Cover for a holding brake in the side of a microscope's arm, two per machine, 1,000 a year.

Measure from the brake's axis and from the arm's painted flank. The brake's round back, 42 mm across, comes out through the flank and stands 12 mm proud. It floats, and must stay free to move along its axis. A light coil spring, 20 mm outside, sits in its back at 9 mm above the flank. The cover has to hold the spring's outer end at 19.5 mm; the force is about 4 N. An M4 thread in the flank lies 28 mm from the axis.

The same part must serve the left and the right flank, where the thread sits at mirrored angles. Hands take hold of the arm here, and it is wiped down daily.

The load is only 4 N, so this is a cover that also serves as a spring seat. It is moulded in ABS V0: a round cup, 66 mm across and 22 mm high, with a 2.5 mm wall. The inside of its top lies at 19.5 mm, where the spring must end.

Being round, it fits either flank by being turned to the thread, so one mould does both sides.

The M4 screw stands in a pillar at the cup's edge. The pillar keeps 23 mm from the axis, so the 21 mm radius of the brake's back has 2 mm to spare. It reaches down to the flank, so the screw clamps plastic against metal and does not bend the top. The head lies in a shallow well. The cup's top falls toward its edge, so the well is only 1.1 mm deep at the screw and runs out in the edge radius. The button head is 2.2 mm high and stands about 1 mm proud there; it is rounded, so a hand or a cloth slides over it.

The outer edge has a 3 mm radius for the hand, and the side leans slightly so that it leaves the mould.

CAD program (build123d, mm):

```python
"""Boss cap."""

import math
from collections import defaultdict
from typing import NamedTuple
from build123d import *

CLEARANCE = {2: 2.4, 2.5: 2.9, 3: 3.4, 4: 4.5, 4.2: 4.8, 5: 5.5, 6: 6.6, 8: 9, 10: 11, 12: 13.5, 16: 18}
ADD = Mode.ADD
CUT = Mode.SUBTRACT
PX = (1, 0, 0)
PY = (0, 1, 0)
NY = (0, -1, 0)
PZ = (0, 0, 1)


def polar(radius, degrees, about=(0, 0)):
    return about[0] + radius * math.cos(math.radians(degrees)), about[1] + radius * math.sin(math.radians(degrees))


def oblong(xs, ys, r=0):
    return [(xs[0], ys[0], r), (xs[1], ys[0], r), (xs[1], ys[1], r), (xs[0], ys[1], r)]


def both_ways(half):
    return -half, half


def level(z):
    return Plane.XY.offset(z)


def facing(at, way):
    """The place that turns a piece's z into way, with its origin at a point."""
    return Location(Plane(at, x_dir=PX if abs(way[0]) < 0.999 else PY, z_dir=way))


def bends(corners, closed=True):
    """Lines and arcs through corners (x, y) or (x, y, radius)."""
    points, runs, edges = [Vector(*c[:2]) for c in corners], [], []
    for k, (corner, at) in enumerate(zip(corners, points)):
        if len(corner) < 3 or not corner[2]:
            runs.append((at, None, at))
            continue
        back, on = (points[k - 1] - at).normalized(), (points[(k + 1) % len(points)] - at).normalized()
        half = math.radians(back.get_angle(on)) / 2
        reach, rise = corner[2] / math.tan(half), corner[2] / math.sin(half) - corner[2]
        runs.append((at + back * reach, at + (back + on).normalized() * rise, at + on * reach))
    for k, (start, middle, end) in enumerate(runs):
        if middle is not None:
            edges.append(Edge.make_three_point_arc(start, middle, end))
        following = runs[(k + 1) % len(runs)][0]
        if (closed or k + 1 < len(runs)) and (following - end).length > 1e-6:
            edges.append(Edge.make_line(end, following))
    return Wire(edges)


def turn_sense(corners):
    return math.copysign(1, sum(a[0] * b[1] - b[0] * a[1] for a, b in zip(corners, corners[1:] + corners[:1])))


def outline(corners):
    return Face(bends(corners if turn_sense(corners) > 0 else corners[::-1]))


def pad(plane, corners, depth, taper=0, edge=0, both=False, mode=ADD):
    """An outline extruded from its plane, with draft and a rounded far edge."""
    with BuildPart() as feature:
        with BuildSketch(plane):
            add(outline(corners))
        extrude(amount=depth, taper=taper)
        if edge:
            fillet(feature.faces().filter_by(plane).sort_by(Axis(plane.origin, plane.z_dir))[-1].edges(), edge)
        if both:
            mirror(about=plane)
    add(feature.part, mode=mode)


def turned(profile, place=Location(), mode=ADD):
    """Corners (radius, z) revolved about z."""
    with BuildPart() as feature:
        with BuildSketch(Plane.XZ):
            add(outline(profile))
        revolve(axis=Axis.Z)
    add(feature.part.moved(place), mode=mode)


def rod(at, way, d, length, end_d=None, mode=ADD):
    turned([(0, 0), (d / 2, 0), ((end_d or d) / 2, length), (0, length)], facing(at, way), mode)


class Screws(NamedTuple):
    """A set of like screws. seats: where the heads bear; way: toward the heads; grip: what they clamp."""
    kind: str
    d: float
    length: float
    way: tuple
    grip: float
    seats: list

    def points(self, down=0.0):
        return [Vector(seat) - Vector(self.way) * down for seat in self.seats]

    def mirrored(self):
        return self._replace(way=(self.way[0], -self.way[1], self.way[2]), seats=[(x, -y, z) for x, y, z in self.seats])


class Moulding(NamedTuple):
    """A moulded piece is its skin less the rest. parting: its normal is the pull; room: the inside, with ribs and bosses left standing;
    sunk: wells and holes that reach in from the outside; under: what a stepped parting takes from the rim."""
    parting: Plane
    skin: Part
    room: Part = None
    sunk: Part = None
    under: Part = None

    def mirrored(self):
        flip = lambda v: (v.X, -v.Y, v.Z)
        return Moulding(Plane(flip(self.parting.origin), flip(self.parting.x_dir), flip(self.parting.z_dir)), *(s and s.mirror(Plane.XZ) for s in self[1:]))


def moulded(form):
    add(form.skin)
    for taken in (form.under, form.room, form.sunk):
        if taken:
            add(taken, mode=CUT)


def cove(room, parting, radius):
    """Rounds the ridges of a room off its parting: they become the moulding's inside corners."""
    normals = defaultdict(list)
    for face in room.faces():
        for edge in face.edges():
            normals[edge].append(face.normal_at(edge @ 0.5))
    turns = {edge: pair[0] - pair[-1] for edge, pair in normals.items() if parting.to_local_coords(edge @ 0.5).Z > 0.1}
    fillet([edge for edge, turn in turns.items() if turn.length > 0.2 and not room.is_inside(edge @ 0.5 + turn * 0.2)], radius)


def core_pin(screws):
    """Moulded clearance holes, which narrow toward the work."""
    for seat in screws.seats:
        rod(seat, tuple(-Vector(screws.way)), CLEARANCE[screws.d] + 0.02 * screws.grip, screws.grip, CLEARANCE[screws.d])


ARM_HALF = 50
BOSS_AT, BOSS_D, BOSS_TOP = (267, 27.7), 66, 72
CAP_WALL = 2.5
BOSS_SCREW_R, BOSS_SCREW_ANGLE = 28, 201
BOSS_SCREW = Screws("Button", 4, 25, NY, BOSS_TOP - ARM_HALF - 2, [(x, 2 - BOSS_TOP, z) for x, z in [polar(BOSS_SCREW_R, BOSS_SCREW_ANGLE, BOSS_AT)]])


def boss_cap_form():
    """On z = 0, with its screw at +x; turned about its axis, it fits either flank."""
    height = BOSS_TOP - ARM_HALF
    screw = BOSS_SCREW._replace(way=PZ, seats=[(BOSS_SCREW_R, 0, BOSS_SCREW.grip)])
    with BuildPart() as skin:
        turned([(0, 0), (BOSS_D / 2, 0), (BOSS_D / 2 - 0.4, height - 1, 3), (0, height)])
    with BuildPart() as room:
        turned([(0, 0), (BOSS_D / 2 - CAP_WALL, 0), (BOSS_D / 2 - 3.4, height - 3.5, 1.5), (12, height - CAP_WALL), (0, height - CAP_WALL)])
        pad(level(0), oblong((BOSS_SCREW_R - 4.5, BOSS_D), both_ways(4.5), 4.4), height, -1.5, mode=CUT)
        cove(room.part, level(0), CAP_WALL / 2)
    with BuildPart() as sunk:
        rod(screw.seats[0], PZ, 8, 4, 8.3)
        core_pin(screw)
    return Moulding(level(0), skin.part, room.part, sunk.part)


with BuildPart() as cap:
    moulded(boss_cap_form())

result = cap.part
```
